- The tread of a wheel that must also slide freely sideways: many small rollers round its rim, each turning on its own pin.
- Wheel: 100 mm across. Pins lie tangent at 40.5 mm radius, nine to a row, 40 degrees apart. A second row is turned by 20 degrees, and together the rows must leave no gap in the tread.
- Each roller is fixed on a brass sleeve, 5 mm outside and 20.2 mm long, which runs on the pin.
- The window round it is 20.8 mm wide, with its floor at 30 mm radius.
- Up to 49 N on one roller, with grip for ramps.
- Floors carry oil, fuel and water.
- 14,400 a year.

To close the tread, each roller must cover at least 20 degrees of the wheel's circle. At 19 mm long it covers 20.8 degrees, counted after its edges are rounded 0.6 mm.

The profile is an arc of the wheel's own 50 mm radius: 19 mm across at the crown and 17.2 at the ends. A straight cylinder would make the wheel bump over nine flats in each row.

I choose NBR because it stands oil and fuel, and press it round the sleeve in the mould, where it cures and bonds in one step. Bare brass doesn't hold NBR reliably, so each sleeve is first degreased and coated with a rubber-to-metal bonding agent, on its outside only, as the bore runs on the pin. The mould parts at the crown, the widest section, so both halves release. That leaves 7 mm of rubber over the brass at the middle.

The rubber is 1.2 mm shorter than the sleeve, so the brass ends rub on the window and the rubber stays at least 0.6 mm clear. Below, it clears the floor by 1 mm.

The model, in build123d:

```python
"""Roller."""

import math
from build123d import *

WHEEL_D = 100
ROLLER_D = 19
ROLLER_L = 19
ROLLER_EDGE = 0.6
PIN_R = (WHEEL_D - ROLLER_D) / 2
SLEEVE_D = 5

end = math.sqrt((WHEEL_D / 2) ** 2 - (ROLLER_L / 2) ** 2) - PIN_R  # the tread follows the wheel's circle
with BuildPart() as roller:
    with BuildSketch(Plane.XZ) as section:
        with BuildLine():
            ThreePointArc((end, -ROLLER_L / 2), (ROLLER_D / 2, 0), (end, ROLLER_L / 2))
            Polyline((end, ROLLER_L / 2), (SLEEVE_D / 2, ROLLER_L / 2), (SLEEVE_D / 2, -ROLLER_L / 2), (end, -ROLLER_L / 2))
        make_face()
        fillet(section.vertices().group_by(Axis.X)[-1], ROLLER_EDGE)
    revolve(axis=Axis.Z)

result = roller.part
```
